At each end of a trunking housing a moulded spacer is held 3.4 mm off the sawn end, and that gap must be sealed to IP54 against dust and splashes from -15 °C upward; 2,400 seals are needed a year. From the middle of the mouth, the webs' outer faces are 49 to each side, where end flanges close the gap, and the clamping jaws' inner faces are 41; decks lie 49 to 51.5 below and 50 to 52.5 above. Seam slits also end here, at one mouth 27 to 29 to the left below and 33 to 35 to the right above, at the other mirrored, and run out to covers about 70 above and below, while the hollows between may stay open.

The gap is fixed by metal and moulded faces, so the seal only has to be thicker. Closed-cell EPDM foam 5 mm thick is squeezed by 32%, enough to follow saw marks and small steps between the housing's parts.

The outline is 99 mm wide, so its edges press 0.5 mm into each flange and close that corner as well. The opening is 82 x 98 mm, level with the jaws and the lower deck. Four horns reach 71.5 mm up and down to cover the ends of the seams. Only two corners have a seam, but with horns on both sides one shape fits either end of the housing.

It is die cut from strip, and an adhesive face holds it on the spacer during assembly.

The part in CadQuery (millimetres):

```python
"""End gasket."""

import cadquery as cq

SIDES = (-1, 1)  # left, right; near end, far end; below, above
WIDTH = 132
RECESS = 17
WEB_OUT = WIDTH / 2 - RECESS
BAR_H = 95
WRAP_T = 0.5  # two layers of polyester film with their adhesive
WRAP_H = BAR_H + 2 * WRAP_T
LINER_T = WRAP_T
CORE_HALF = WRAP_H / 2 + 2 * LINER_T
JAW_T = 8
JAW_X = WEB_OUT - JAW_T
SLIT = 2
LEFT_STRAP_T, RIGHT_STRAP_T = 20, 14  # metal between each seam's slit and the web's outer face
LEFT_RAIL_X = WEB_OUT - LEFT_STRAP_T - SLIT
RIGHT_RAIL_X = WEB_OUT - RIGHT_STRAP_T - SLIT
SPACER_PLAY = 0.5  # to each flange
SPACER_H = 109
SPACER_R = 3
HORN_H, HORN_R = 143, 1  # they cover the seams' ends; four, so that one shape serves both mouths
HORN_X = (LEFT_RAIL_X - SLIT, RIGHT_RAIL_X - SLIT)  # below, above
GASKET_T = 5
GASKET_W = 2 * (WEB_OUT + SPACER_PLAY)  # its edges press on the flanges


def horned_plate(wide, thick):
    """The outline of spacer and gasket: it covers webs and decks, and leaves the decks' hollows open."""
    plate = cq.Workplane("XY").rect(wide, HORN_H).extrude(-thick)
    for up, x in zip(SIDES, HORN_X):
        hollow = (
            cq.Workplane("XY")
            .center(0, up * (SPACER_H + HORN_H) / 4)
            .rect(2 * x, (HORN_H - SPACER_H) / 2)
            .extrude(-thick)
        )
        plate = plate.cut(hollow)
    return plate.edges("|Z").fillet(HORN_R)


# Self-adhesive EPDM foam between the spacer and the ends of webs, decks and seams, from cover to cover
window = (
    cq.Workplane("XY")
    .rect(2 * JAW_X, 2 * CORE_HALF)
    .extrude(-GASKET_T)
    .edges("|Z")
    .fillet(SPACER_R)
)
gasket = horned_plate(GASKET_W, GASKET_T).cut(window)

result = gasket
```
